We need 2,000 upper decks a year for a small quadcopter flown in dry places; each shields four 76.2 mm propellers from walls, lets them lift out upwards, and carries a 75 g battery that is strapped on at the centre and presses down with 37.5 N in a hard landing. Measured from the deck centre with the tail at +x, the rotor axes are at (±46, ±46) mm, and the plate rests on posts at (±31.1, 0), (0, ±31.1), (0, ±72), (−85.5, ±17.75), (79.5, ±12) and (±81.3, ±81.3), held by M3 screws with 5.6 mm heads; boards may hang from M3 holes at (±21.6, 0) and (0, ±21.6). A camera looks up between the nose posts, the tail takes an aerial socket with a 6.35 mm thread, two thin aerials and a loose lead, and a guard must bear 45 N downwards or 70 N sideways between posts.

Openings of 84 mm give each propeller 3.9 mm all round. Inside a 99 mm ring that leaves a band 7.5 mm wide, which has to take the 45 N grip. As a free-ended strip between side and corner posts it reaches about 320 MPa, so I use 1.5 mm quasi-isotropic carbon/epoxy sheet, ordered to 450 MPa in bending in every direction because the band turns, drilled and routed. Straight from the router its edges would cut fingers and chafe the strap, so they are broken by 0.2 mm on both faces round the outline, the propeller openings and the strap slots. The model gives this break as a note and draws the edges sharp; it takes less than 2% off the band's bending strength.

The battery strap passes through four 17 × 2 mm slots. In a hard landing each deck post carries up to 9.4 N, 31 mm from the centre. That is 291 N·mm on the 32 mm of net width between the board holes, or 24 MPa.

At the nose, an R13 notch between two R5 ears opens the view upwards and keeps 3.3 mm of plate round the post holes. The tail tab has a 7.5 mm socket hole, two 2 mm aerial holes and a fork with a 5 mm mouth for the lead. R11 blends join the tab to the rings; without them the corner would come within about 1 mm of the tail post holes.

The model, in build123d:

```python
"""Top plate."""

import math
from build123d import *

PLATE_T = 1.5
EDGE_BREAK = 0.2  # cut on both faces round outline, propeller openings and strap slots; drawn sharp
WHEELBASE = 130
ARM_ANGLES = (45, 135, 225, 315)
MOTOR_R = WHEELBASE / 2
MOTOR_XY = MOTOR_R * math.cos(math.radians(ARM_ANGLES[0]))
RING_D = 99
WAIST_R = 32  # blends the rings at both sides
LOBE_REACH = 55.5  # from the rotor axis to the tip of a corner lobe
LOBE_CROWN_R, LOBE_CROWN_ANGLE = 34, 9
LOBE_SHOULDER_R, LOBE_SHOULDER_ANGLE = 18, 70
BLEND_R = 8  # where a lobe or an ear runs into a ring
SLOT_W = 2
LONG_SLOT_L = 17
POST_HOLE_D = 3.4  # ISO 273 medium clearance for M3: each hole may be 0.2 out of place
LEAD_IN = 0.3  # chamfer of the post holes, under the screw heads
BOARD_HOLE_D = 3.2
BOARD_PITCH = 30.5  # standard M3 flight controller pattern, turned 45 degrees
CORNER_POST_R = 115
DECK_POST_PITCH = 44
SIDE_POST_Y = 72
NOSE_POST_X, NOSE_POST_PITCH = -85.5, 35.5
TAIL_POST_X, TAIL_POST_PITCH = 79.5, 24
TOP_OPENING_D = 84  # passes a 3 inch propeller, 76.2 across
DECK_SLOTS, DECK_SLOT_PITCH = 4, 9
EAR_R = 5
NOTCH_R = 13
TAB_TIP_X, TAB_TIP_W, TAB_L, TAB_ANGLE = 92.5, 7.5, 30, 50
TAB_BLEND_R = 11
CLIP_X, CLIP_D, CLIP_MOUTH = 87.5, 8, 5
PRONG_R = 0.5
AERIAL_X, AERIAL_D = 73.5, 7.5  # passes an SMA bulkhead socket, 1/4-36, which clamps by its washers
WHIP_X, WHIP_Y, WHIP_D = 78.5, 5.5, 2  # receiver aerials


def polar(radius, angle):
    return radius * math.cos(math.radians(angle)), radius * math.sin(math.radians(angle))


def both_sides(x, y):
    return [(x, y), (x, -y)]


def deck_square(pitch):
    """Corners of a square whose sides face the four arms."""
    return [polar(pitch / math.sqrt(2), angle - ARM_ANGLES[0]) for angle in ARM_ANGLES]


MOTORS = [polar(MOTOR_R, angle) for angle in ARM_ANGLES]
ARMS = [Location(motor, angle) for motor, angle in zip(MOTORS, ARM_ANGLES)]  # on a rotor axis, x outward
BOARD_HOLES = deck_square(BOARD_PITCH)
WHIP_HOLES = both_sides(WHIP_X, WHIP_Y)
POSTS = [
    *deck_square(DECK_POST_PITCH),
    *both_sides(0, SIDE_POST_Y),
    *both_sides(NOSE_POST_X, NOSE_POST_PITCH / 2),
    *both_sides(TAIL_POST_X, TAIL_POST_PITCH / 2),
    *[polar(CORNER_POST_R, angle) for angle in ARM_ANGLES],
]


def corners(sketch):
    """The vertices of a sketch in the making at which two edges meet at an angle."""
    found = []
    for vertex in sketch.vertices():
        at = Vector(vertex)
        ways = [edge.tangent_at(end) for edge in sketch.edges() for end in (0, 1) if (edge @ end - at).length < 0.001]
        if ways[0].cross(ways[1]).length > 0.01:
            found.append(vertex)
    return found


def on_ring(vertex, diameter):
    return any(abs(math.dist((vertex.X, vertex.Y), motor) - diameter / 2) < 0.001 for motor in MOTORS)


def lobe_sketch():
    """A corner lobe about its rotor axis: a flat crown between two shoulders."""
    with BuildSketch() as lobe:
        with BuildLine():
            crown = CenterArc((LOBE_REACH - LOBE_CROWN_R, 0), LOBE_CROWN_R, -LOBE_CROWN_ANGLE, 2 * LOBE_CROWN_ANGLE)
            left = JernArc(crown @ 1, crown % 1, LOBE_SHOULDER_R, LOBE_SHOULDER_ANGLE)
            right = JernArc(crown @ 0, -(crown % 0), LOBE_SHOULDER_R, -LOBE_SHOULDER_ANGLE)
            Line(left @ 1, right @ 1)
        make_face()
    return lobe.sketch


def guard_sketch():
    """The outline before the nose and tail are shaped: four rings round the deck, corner lobes and side waists."""
    lobe = lobe_sketch()
    with BuildSketch() as guard:
        Rectangle(2 * MOTOR_XY, 2 * MOTOR_XY)
        with Locations(*ARMS):
            Circle(RING_D / 2)
            add(lobe)
        fillet([v for v in corners(guard) if min(abs(v.X), abs(v.Y)) > MOTOR_XY], BLEND_R)
        fillet([v for v in corners(guard) if abs(v.X) < MOTOR_XY], WAIST_R)
    return guard.sketch


def top_outline():
    notch_x = NOSE_POST_X - math.sqrt((NOTCH_R + EAR_R) ** 2 - (NOSE_POST_PITCH / 2) ** 2)  # the notch touches both ears
    ears = both_sides(NOSE_POST_X, NOSE_POST_PITCH / 2)
    guard = guard_sketch()
    with BuildSketch() as outline:
        add(guard)
        # Nose: a camera notch between two ears
        Polygon((0, 0), ears[0], (notch_x, 0), ears[1], align=None)
        with Locations(*ears):
            Circle(EAR_R)
        with Locations((notch_x, 0)):
            Circle(NOTCH_R, mode=Mode.SUBTRACT)
        fillet([v for v in corners(outline) if v.X < 0], BLEND_R)
        # Tail: a tapered tab, forked into a clip
        with Locations((TAB_TIP_X - TAB_L / 2, 0)):
            Trapezoid(TAB_TIP_W + 2 * TAB_L / math.tan(math.radians(TAB_ANGLE)), TAB_L, TAB_ANGLE, rotation=-90)
        fillet([v for v in corners(outline) if on_ring(v, RING_D)], TAB_BLEND_R)
        with Locations((CLIP_X, 0)):
            Circle(CLIP_D / 2, mode=Mode.SUBTRACT)
            Rectangle(CLIP_D, CLIP_MOUTH, align=(Align.MIN, Align.CENTER), mode=Mode.SUBTRACT)
        fillet(corners(outline), PRONG_R)
    return outline.sketch


def deck_slot_sketch():
    """Slots for the battery strap."""
    with BuildSketch() as slots:
        with GridLocations(0, DECK_SLOT_PITCH, 1, DECK_SLOTS):
            SlotOverall(LONG_SLOT_L, SLOT_W)
    return slots.sketch


outline, deck_slots = top_outline(), deck_slot_sketch()
with BuildPart() as plate:
    extrude(outline, PLATE_T, dir=(0, 0, 1))
    with BuildSketch():
        with Locations(*MOTORS):
            Circle(TOP_OPENING_D / 2)
        add(deck_slots)
    extrude(amount=PLATE_T, mode=Mode.SUBTRACT)
    with Locations((AERIAL_X, 0)):
        Hole(AERIAL_D / 2)
    with Locations(*WHIP_HOLES):
        Hole(WHIP_D / 2)
    with Locations(*BOARD_HOLES):
        Hole(BOARD_HOLE_D / 2)
    with Locations(*[(x, y, PLATE_T) for x, y in POSTS]):
        CounterSinkHole(POST_HOLE_D / 2, POST_HOLE_D / 2 + LEAD_IN, counter_sink_angle=90)

result = plate.part
```
